Each of a printer's two filament feeders is cooled by a fan on its front. The fan can't sit directly on the feeder: air has to escape sideways, and a thumb must reach a knurled wheel at the feeder's side. Design the piece between them.

Datum: the wheel's axis on the feeder's front face, 21 mm usable each way. The face has a round opening 37 mm across. On one diagonal are two M3 threads, at the corners of a 32 mm square. On the other are two screw heads, 5.5 mm across and 3 mm high, at the corners of a 31 mm square. On the second feeder the diagonals are swapped. It stands beside the first, with 1 mm between them.

The fan is 40 mm square with holes on a 32 mm square. The side window for the thumb is 24 mm wide. Feeder and motor may reach 80 °C. The head moves fast, so weight counts. Make 300 a year, one kind for both feeders.

The piece has to be open on four sides, clear two screw heads and carry almost nothing. Sintered PA12 makes that shape without a tool, stands 80 °C and is light.

It is a frame 42 mm square and 6 mm high. The top 2 mm is a closed rim with a 36 mm hole, which supports the fan all round. Below that only four corner feet remain, 4 mm high. Between them are gaps 24 mm wide on every side, as wide as the thumb's window. The gap toward the other feeder meets that one's own gap 1 mm away, and both fans blow into it, so the air has the other three to leave by: 3 x 24 x 4 = 288 mm².

Two opposite feet have 3.4 mm holes for the fan's screws, which go on into the feeder. The other two are hollowed over the 3 mm screw heads, with 1 mm to spare above them.

All four gaps are alike, so a quarter turn swaps the diagonals. One piece then fits both feeders.

The part in CadQuery (millimetres):

```python
"""Fan spacer."""

import cadquery as cq

CLEAR = {3: 3.4, 4: 4.5, 5: 5.5, 6: 6.6}
NEMA17 = 42
NEMA17_HOLES = 31
THUMB_WHEEL = 36
THUMB_WINDOW = 24
FAN_SPACER = 6
FANS = {30: (10, 24, 3.2), 40: (10, 32, 3.4), 80: (25, 71.5, 4.5)}  # size: thickness, hole square, hole
SIDES = (-1, 1)


def diagonal(square, slope):
    """Two opposite holes of a square."""
    return [(j * square / 2, j * slope * square / 2) for j in SIDES]


def make_fan_spacer():
    """A frame on four feet, between which the fan's air gets out and a thumb gets in. Two feet are hollow over the motor's screws."""
    frame = (
        cq.Workplane("XY")
        .rect(NEMA17, NEMA17)
        .extrude(FAN_SPACER)
        .edges("|Z")
        .chamfer(3)
        .faces(">Z")
        .workplane(origin=(0, 0, 0))
        .pushPoints(diagonal(FANS[40][1], 1))
        .hole(CLEAR[3])
        .faces(">Z")
        .workplane(origin=(0, 0, 0))
        .hole(THUMB_WHEEL)
    )
    depth = FAN_SPACER - 2
    hollows = (
        cq.Workplane("XY")
        .pushPoints(diagonal(NEMA17_HOLES - 3.5, -1))
        .rect(10, 10)
        .extrude(depth)
        .edges("|Z")
        .fillet(3)
    )
    windows = (
        cq.Workplane("XY")
        .rect(NEMA17, THUMB_WINDOW)
        .extrude(depth)
        .union(cq.Workplane("XY").rect(THUMB_WINDOW, NEMA17).extrude(depth))
        .union(hollows)
    )
    return frame.cut(windows)


result = make_fan_spacer()
```
